The rear skirt of a delivery robot is a thin formed plastic shell that slides forward into place. This part sits inside its left edge and hooks it to a stud on the base plate, with nothing visible outside.

Datum: the stud's axis, at its shoulder.
- Stud: shoulder 12 mm across; above it a neck 7 mm across and 6 mm high, then a head 12 mm across and 3 mm thick.
- The skirt's inner face is about 23 mm outboard of the axis. It is curved, and leans inward about 9° as it rises.
- The skirt arrives from behind, moving forward, and may be a few millimetres off line.
- An upward pull of 100 N must not free it.
- Technicians take the skirt off repeatedly.

200 a year of this hand.

One face must match a curved, leaning shell, while the other end is a plain fork. Sintered nylon gives both in one piece without a tool, and PA12 slides on a metal stud without wearing quickly.

The tongue is 5.7 thick, 0.3 less than the neck's height. Its slot is 7.4 wide, open to the front, and widens to 12.5 at the mouth, so a skirt that arrives 2.5 off line still finds the stud. Chamfers of 1 on the tongue's upper and lower edges help it under the head.

Outboard, the part rises to 18 for a tall bonding face, cut to the skirt's inner surface less a glue line of 0.15. With a width of 26, the glue sees 100 / (18 × 26) = 0.2 MPa of shear. Since the stud holds 23 away from it, 6 × 100 × 23 / (26 × 18²) = 1.6 MPa of peel comes on at the edge. This thick part begins 10 from the stud's axis, which leaves 4 beside the head.

The model, in CadQuery:

```python
"""Left skirt fork. It slides forward under the head of a stud, so that the rear skirt comes off with the robot standing.

The origin is the robot's middle, on the floor, with the front toward -y and z up. The stud's axis stands at about
x = -226.5, y = 103.5, and its shoulder at z = 62. The fork is drawn on the right and mirrored."""

import math
import cadquery as cq


def polar(r, angle, about=(0, 0)):
    return about[0] + r * math.cos(math.radians(angle)), about[1] + r * math.sin(math.radians(angle))


SKIRT = ((30, 259, 331, 287, 3.55), (60, 256, 318, 280, 3.25), (120, 251, 291, 265, 2.68), (180, 248, 268, 253, 2.3),
         (240, 245, 253, 246, 2.08), (316, 242, 243, 242, 2), (340, 241, 241, 241, 2))
WALL = 2.5
BOND = 0.15
BASE_Z = 36
BASE_T = 5
BASE_TOP = BASE_Z + BASE_T
PILLAR_H = 21
STUD_NECK = 7
STUD_NECK_L = 6


def row_at(rows, z):
    """A row at any height, on curves that pass through the given rows and never overshoot."""
    rates = [[(v - u) / (b[0] - a[0]) for u, v in zip(a, b)] for a, b in zip(rows, rows[1:])]
    slopes = [rates[0], *([2 * p * q / (p + q) if p * q > 0 else 0 for p, q in zip(a, b)] for a, b in zip(rates, rates[1:])), rates[-1]]
    k = min(max(sum(r[0] <= z for r in rows) - 1, 0), len(rows) - 2)
    h = rows[k + 1][0] - rows[k][0]
    t = (z - rows[k][0]) / h
    return [(1 + 2 * t) * (1 - t) ** 2 * a + t * (1 - t) ** 2 * h * p + t * t * (3 - 2 * t) * b + t * t * (t - 1) * h * q
            for a, b, p, q in zip(rows[k], rows[k + 1], slopes[k], slopes[k + 1])][1:]


def plan_point(row, turn):
    half, front, back, n = row
    c, s = polar(1, turn)
    k = (abs(c) ** n + abs(s) ** n) ** (-1 / n)
    return half * k * c, (back if s > 0 else front) * k * s


def skin_point(rows, z, turn, out=0):
    def at(z, turn):
        return cq.Vector(*plan_point(row_at(rows, z), turn), z)
    normal = (at(z, turn + 0.1) - at(z, turn - 0.1)).cross(at(z + 1, turn) - at(z - 1, turn)).normalized()
    return at(z, turn) + cq.Vector(normal.x, normal.y, 0) * (out / (1 - normal.z ** 2))


def ring(point, count=60):
    """A closed curve through point(turn), starting at the back."""
    points = [point(90 + 360 * k / count) for k in range(count)]
    return cq.Wire.assembleEdges([cq.Edge.makeSpline(points, periodic=True, parameters=list(range(count + 1)))])


def skin(rows, out=0):
    """The skirt as one solid, grown by out."""
    heights = [rows[0][0] + (rows[-1][0] - rows[0][0]) * k / (2 * len(rows)) for k in range(2 * len(rows) + 1)]
    return cq.Solid.makeLoft([ring(lambda turn: skin_point(rows, z, turn, out)) for z in heights])


x, y = 226.485, 103.446  # the stud's axis, on the right
z, slot = BASE_TOP + PILLAR_H, STUD_NECK + 0.4

tongue = (
    cq.Workplane("XY", origin=(x + 12, y + 2, z))
    .rect(45, 26)
    .extrude(STUD_NECK_L - 0.3)
    .edges("|Z")
    .fillet(2)
    .faces("|Z")
    .edges()
    .chamfer(1)
)
block = cq.Workplane("XY", origin=(x + 22.5, y + 2, z)).rect(25, 26).extrude(18)

# The slot opens toward the front, with a flared mouth
mouth = (
    cq.Workplane("XY", origin=(x, y, 0))
    .moveTo(slot / 2, 0)
    .lineTo(slot / 2, -5)
    .lineTo(slot / 2 + 3, -12)
    .lineTo(-slot / 2 - 3, -12)
    .lineTo(-slot / 2, -5)
    .lineTo(-slot / 2, 0)
    .threePointArc((0, slot / 2), (slot / 2, 0))
    .close()
    .extrude(200)
)

fork = tongue.union(block).intersect(cq.Workplane(obj=skin(SKIRT, -WALL - BOND))).cut(mouth)

result = fork.mirror("YZ")
```
